The front and sides of a vacuum oven's door cover the right-hand 585 mm of a cabinet front 711 wide and 516 mm high, and let the user see trays up to 119 mm above and below the middle through a pane of 405 x 334 mm taped on from behind; 1,500 are needed a year. Seen from the front and measured from the door's centre, a latch sleeve with a 22 mm collar in front and a 17 mm spigot behind, 18 mm where it passes the door's rear flange, passes at 269.5 left, 21 up, and a 10 mm stop pin stands behind at 269.5 left, level with the centre. A flat liner closes the rear 29.8 mm behind the front face, with screws 281.5 mm to each side at ±46, ±138 and ±230 mm in height; separate channels close top and bottom, and a cable clamp for an 11 mm hole with flats 10 mm apart sits in the right side, 239 mm down.

This is a large visible panel, so I want one smooth sheet with few seams. It is laser cut from 1.2 mm steel DC01 and bent twice on each side, into a side wall and an 18 mm flange for the liner's screws. All four bends run the full height, so they need no corner reliefs. Powder coat finishes it.

The window is 381 x 310 mm with 20 mm corners. It shows 155 mm above and below the middle, past the highest tray, and leaves 12 mm all round for the pane's tape.

The front latch hole is 22.3 mm, close enough to support the sleeve's collar. Behind, two 20 mm cut-outs notch the left flange round the spigot and the stop pin, with room for a welded door's errors. The flanges have 2.7 mm pilot holes, so the tapping screws need no nuts.

The part in OpenSCAD (millimetres):

```openscad
// Door skin. x and z count from the door's centre, y from the cabinet's front, 68 mm behind the door's front face.

$fn = 96;

HEIGHT = 516;
DOOR_W = 585;
TOP = HEIGHT / 2;
RIGHT = DOOR_W / 2;
SHEET = 1.2;
FLANGE = 18;
PILOT = 2.7;
EDGE = 11;
DOOR_FRONT = -68;
DOOR_BACK = -37;
DOOR_LIP = DOOR_BACK - SHEET;
WINDOW_W = 381;
WINDOW_H = 310;
WINDOW_R = 20;
LINER_SCREWS = [for (u = [-1, 1], z = [-230 : 92 : 230]) [u * (RIGHT - EDGE), z]];
LINER_PLAY = 3;
AXIS_Y = (DOOR_FRONT + DOOR_BACK) / 2;
DOOR_CABLE_Z = -239;
LEAD_HOLE = 11;
LEAD_FLATS = 10;
LATCH_X = -269.5;
LATCH_Z = 21;
SLEEVE_D = 22;
SLEEVE_SPIGOT = 17;
STOP_R = 21;

// Rectangle through the centres of the four bends.
module bend_centres() {
    bend = 2 * SHEET;
    translate([-RIGHT + bend, DOOR_FRONT + bend])
        square([DOOR_W - 2 * bend, DOOR_LIP - DOOR_FRONT - 2 * bend]);
}

// Sheet bent square, with a flange along each side of the open back.
module folded() {
    linear_extrude(HEIGHT, center = true)
        difference() {
            offset(r = 2 * SHEET) bend_centres();
            offset(r = SHEET) bend_centres();
            translate([FLANGE - RIGHT, DOOR_LIP - 2 * SHEET])
                square([DOOR_W - 2 * FLANGE, 3 * SHEET]);
        }
}

// Cutter through the sheet at y, drawn as seen from the front.
module front(y, reach = 5) {
    translate([0, y, 0])
        rotate([90, 0, 0])
            linear_extrude(2 * reach, center = true)
                children();
}

module holes(points, d) {
    for (p = points)
        translate(p) circle(d = d);
}

difference() {
    folded();

    front(DOOR_FRONT) {
        offset(r = WINDOW_R)
            square([WINDOW_W - 2 * WINDOW_R, WINDOW_H - 2 * WINDOW_R], center = true);
        translate([LATCH_X, LATCH_Z])
            circle(SLEEVE_D / 2 + 0.15);  // carries the sleeve's front
    }

    front(DOOR_LIP) {
        holes(LINER_SCREWS, PILOT);
        holes([[LATCH_X, LATCH_Z], [LATCH_X, LATCH_Z - STOP_R]], SLEEVE_SPIGOT + LINER_PLAY);
    }

    // Lead hole with two flats, in the right side
    translate([RIGHT, AXIS_Y, DOOR_CABLE_Z])
        rotate([90, 0, 90])
            linear_extrude(4 * SHEET, center = true)
                intersection() {
                    circle(d = LEAD_HOLE);
                    square([LEAD_FLATS, LEAD_HOLE], center = true);
                }
}
```
